- This pin ends the waist travel of a bench robot when the control fails. 1,500 a year.
- Datum: top face of a boss on the cast aluminium base.
- Below it: an upright hole, 18 mm across and 50 deep.
- Above it: a polyurethane sleeve, bore 16, outside 24, 20 high.
- A dog on the turning shoulder strikes the sleeve from either side, between 4 and 20 mm above the face. Its flanks lean 12° from upright and meet the top of the sleeve first. Another step of the shoulder passes 23 mm above the face.
- Worst blow: 37 J, at full speed and reach.
- The base must survive it; the pin may be replaced.

The base is the expensive part, so the pin has to give way first, and without snapping. That asks for soft, tough steel: S355, turned and left unhardened.

The neck is 16 mm, as the sleeve requires. The blow starts about 19 mm above the face and spreads downward as the sleeve is squeezed and the pin leans, at the lowest to a middle of 12 mm. The neck bends fully at 16³ / 6 × 345 = 236 N m, or 12 to 20 kN, and 37 J bends it by 37 / 236 = 0.16 rad, about 3 mm at the pin's top.

That holds for the weakest S355. The strongest has 630 MPa, and its neck could reach 430 N m as it hardens, or 36 kN at 12 mm. The 18 mm shank then presses on the aluminium with about 250 MPa at the mouth of the hole. Heat-treated casting alloy yields at about 200 MPa in tension and bears up to half as much again under a pin, so little is left to spare. Before the first series, one pin of strong S355 must be bent over in a finished base, and the boss then checked for cracks.

A 3 mm cone joins shank and neck, so that no sharp corner starts a crack. The shank is 17.96 across, which leaves a film for adhesive. The pin ends 20 mm above the face, 3 mm under the passing step.

The part in build123d (millimetres):

```python
"""J1 stop pin. z = 0 is its foot, 50 mm below the top face of the boss."""

from collections import namedtuple
from build123d import *

PLAY = 0.04  # off the diameter of every spigot
Buffer = namedtuple("Buffer", "name shank sunk pin d high held")
J1_BUFFER = Buffer("J1", 18, 50, 16, 24, 20, "glue")


def turned(profile, plane=Plane.XY, spots=((0, 0),), mode=Mode.ADD):
    """Revolves a profile of (diameter, z) or (diameter, z, chamfer) about the plane's normal, at each spot."""
    points, path = [Vector(p[0] / 2, 0, p[1]) for p in profile], []
    for k, (point, given) in enumerate(zip(points, profile)):
        beside = points[k - 1], points[(k + 1) % len(points)]
        path += [point + (other - point).normalized() * given[2] for other in beside] if len(given) > 2 else [point]
    with BuildPart(mode=Mode.PRIVATE) as body:
        revolve(Face(Wire.make_polygon(path)), Axis.Z)
    add([plane.location * Pos(x, y) * body.part.solid() for x, y in spots], mode=mode)


_, shank, sunk, neck, _, high, _ = J1_BUFFER
with BuildPart() as pin:  # a cone leads from shank to neck, so that it bends without a notch
    turned([(0, 0), (shank - PLAY, 0, 1), (shank - PLAY, sunk - 3), (neck, sunk), (neck, sunk + high, 1), (0, sunk + high)])

result = pin.part
```
